Joins a stepper to a leadscrew and ties the screw to its thrust bearings. Datum: the bearing housing's face on the slide's side; z runs toward the motor.

- Leadscrew: its end tapers from 6.35 mm at z = -0.5 to 4.6 mm at z = 5, with a 5-40 thread in the end.
- Two ball bearings, 8 mm bore, inner rings 11.5 mm across, from z = 0 to 6 and from 8.5 to 14.5. A nut on the screw pushes on the first ring; its face there is recessed 8.2 mm across and 1 mm deep, so this part may stand out a little past the ring. This part must hold the last.
- Motor shaft: 6.35 mm with a 0.5 mm flat, ending at z = 24.9.
- A 6 mm access hole for a key, square to the axis at z = 32.4.
- Room: 38 mm across, up to z = 43.
- Torque 0.95 N m, thrust 390 N both ways, 500 rpm. Shaft and screw may be slightly out of line.
- 400 a year.

Thrust should end at the bearings and only torque should go on to the motor. A 7.99 mm stem therefore passes through both bearings and ends in a shoulder at z = 14.5. Inside it, a matching taper seats on the screw, drawn tight by a 5-40 screw from the motor's side.

The taper leaves just 0.9 mm of wall behind the stem's chamfered mouth, and its wedging stretches that wall. Tempered 42CrMo4 is chosen for this.

Above the shoulder the body is 17.5 mm across. Two pairs of saw cuts, 0.6 mm wide and turned by 90 degrees, leave crossed webs 2 mm wide that bend for misalignment. At 0.95 N m each web carries 80 N over 11 mm², about 7 MPa. The cuts end at z = 23.6, below the motor shaft, so the shaft can't bridge them.

A 10-32 set screw at z = 32.4 meets the flat through the access hole.

The model, in OpenSCAD:

```openscad
// Coupling.

$fn = 96;
eps = 0.01;

EDGE = 0.3;  // broken edges and lead-ins
LEAD_D = 6.35;  // 1/4-20
ACCESS_D = 4.83;  // 10-32
TAPER_END = 5;
TAPER_L = 5.5;
TAPER_D = 4.6;
THRUST_BORE = 8;
THRUST_FLANGE_T = 1.5;
MOUNT_L = 45.5;
MOUNT_WALL = 13;
NEMA_SHAFT = 6.35;
ACCESS_Z = MOUNT_L - 13.1;
STEM_D = THRUST_BORE - 0.01;
STEM_END = -0.3;
STEM_STEP = 10.5;
STEM_SHOULDER = MOUNT_WALL + THRUST_FLANGE_T;
COUPLING_D = 17.5;
COUPLING_END = 38.4;
COUPLING_FLOOR = 18.5;
DRAW_HOLE = 3.4;
SHAFT_BORE = NEMA_SHAFT + 0.02;
SLITS = [[20.5, 0], [23, 90]];  // height, angle
SLIT_W = 0.6;
SLIT_WEB = 2;

SEAT_MOUTH = TAPER_D + (LEAD_D - TAPER_D) * (TAPER_END - STEM_END) / TAPER_L;
SEAT_END = [TAPER_D - (LEAD_D - TAPER_D) / TAPER_L, TAPER_END + 1];
COUPLING_OUTSIDE = [
    [STEM_D - 2 * EDGE, STEM_END],
    [STEM_D, STEM_END + EDGE],
    [STEM_D, STEM_SHOULDER],
    [STEM_STEP, STEM_SHOULDER],
    [STEM_STEP, STEM_SHOULDER + 0.5],
    [COUPLING_D - 2 * EDGE, STEM_SHOULDER + 0.5],
    [COUPLING_D, STEM_SHOULDER + 0.5 + EDGE],
    [COUPLING_D, COUPLING_END - EDGE],
    [COUPLING_D - 2 * EDGE, COUPLING_END]
];
COUPLING_INSIDE = [
    [SHAFT_BORE + 2 * EDGE, COUPLING_END],
    [SHAFT_BORE, COUPLING_END - EDGE],
    [SHAFT_BORE, COUPLING_FLOOR],
    [DRAW_HOLE, COUPLING_FLOOR],
    [DRAW_HOLE, SEAT_END[1]],
    SEAT_END,
    [SEAT_MOUTH, STEM_END]
];

// The section of a turned piece, from [diameter, z] points.
module half_section(points) {
    polygon([for (p = points) [p[0] / 2, p[1]]]);
}

module coupling() {
    difference() {
        rotate_extrude()
            half_section(concat(COUPLING_OUTSIDE, COUPLING_INSIDE));

        // two crossed webs take up misalignment
        for (slit = SLITS, side = [0, 180])
            rotate([0, 0, slit[1] + side])
                translate([SLIT_WEB / 2, -COUPLING_D, slit[0]])
                    cube([COUPLING_D, 2 * COUPLING_D, SLIT_W]);

        translate([-COUPLING_D / 2 - eps, 0, ACCESS_Z])
            rotate([0, 90, 0])
                cylinder(d = ACCESS_D, h = COUPLING_D / 2 + eps);
    }
}

coupling();
```
